At each tip of a wheeled robot's front bumper two steel tubes, 20 mm outside with a 1.5 mm wall, run one above the other with their centres 25 mm apart, sweep back at 40° to the robot's width and are cut off square and level. Their other ends are closed as well. This part closes both tubes at a tip and ties them together, so that a post which catches one tube is resisted by both; at worst the robot pushes with 520 N. It is exposed to rain, mud and people's legs, nothing stands beyond it, and 300 are needed a year.

One plate can do both jobs: close the tubes and link them. I cut it by laser from 4 mm S235, which welds to the tubes and is coated along with them. A plain plate would seal both tubes, and the air that heats up inside would blow through the last weld. So it has two 4 mm holes, one 6 mm below each tube's centre, which vent the tubes and let water out. The end whose hole lies 5 mm from the edge goes down; upside down, the plate would keep water in.

If one tube hands the whole 520 N to the other, the plate bends two ways, because the tips sweep back. 520 × cos 40° = 398 N lies in its plane and bends it with 398 × 0.025 = 10 N m across its 26 mm width. That is 10 000/(4 × 26²/6) = 22 MPa. 520 × sin 40° = 334 N runs along the tubes and bends it with 334 × 0.025 = 8.4 N m over its 4 mm thickness. That is 8 400/(26 × 4²/6) = 121 MPa. Together they make 143 MPa, and the yield of 235 MPa is 1.6 times as much. The upper tube's hole leaves 22 mm of the width, but it lies at most 19 mm from the load. There 334 × 0.019 = 6.35 N m makes 108 MPa and 398 × 0.019 = 7.6 N m makes 17 MPa, together 125 MPa, so the holes don't lower that margin.

The outline is a slot, 51 x 26 mm, with its round ends centred on the tubes. It stands out 3 mm all round them, which gives the fillet weld a ledge, and it has no corner to catch clothing. The cut edges are tumbled before welding.

CAD program (build123d, mm):

```python
"""Bumper end."""

from build123d import *

TUBE_D = 20
HORN_RISE = 25
LINK_T, LINK_R = 4, 13
VENT_D, VENT_DROP = 4, 6  # one hole into each tube, below its centre; y points up on the robot
saddle = False

with BuildPart() as link:
    with BuildSketch():
        SlotCenterPoint((0, HORN_RISE / 2), (0, 0), 2 * LINK_R)
        if saddle:
            Circle(TUBE_D / 2, mode=Mode.SUBTRACT)
            with Locations((0, 3)):
                Rectangle(4 * LINK_R, 2 * LINK_R, align=(Align.CENTER, Align.MAX), mode=Mode.SUBTRACT)
        else:
            with Locations((0, -VENT_DROP), (0, HORN_RISE - VENT_DROP)):
                Circle(VENT_D / 2, mode=Mode.SUBTRACT)
    extrude(amount=LINK_T)

result = link.part
```
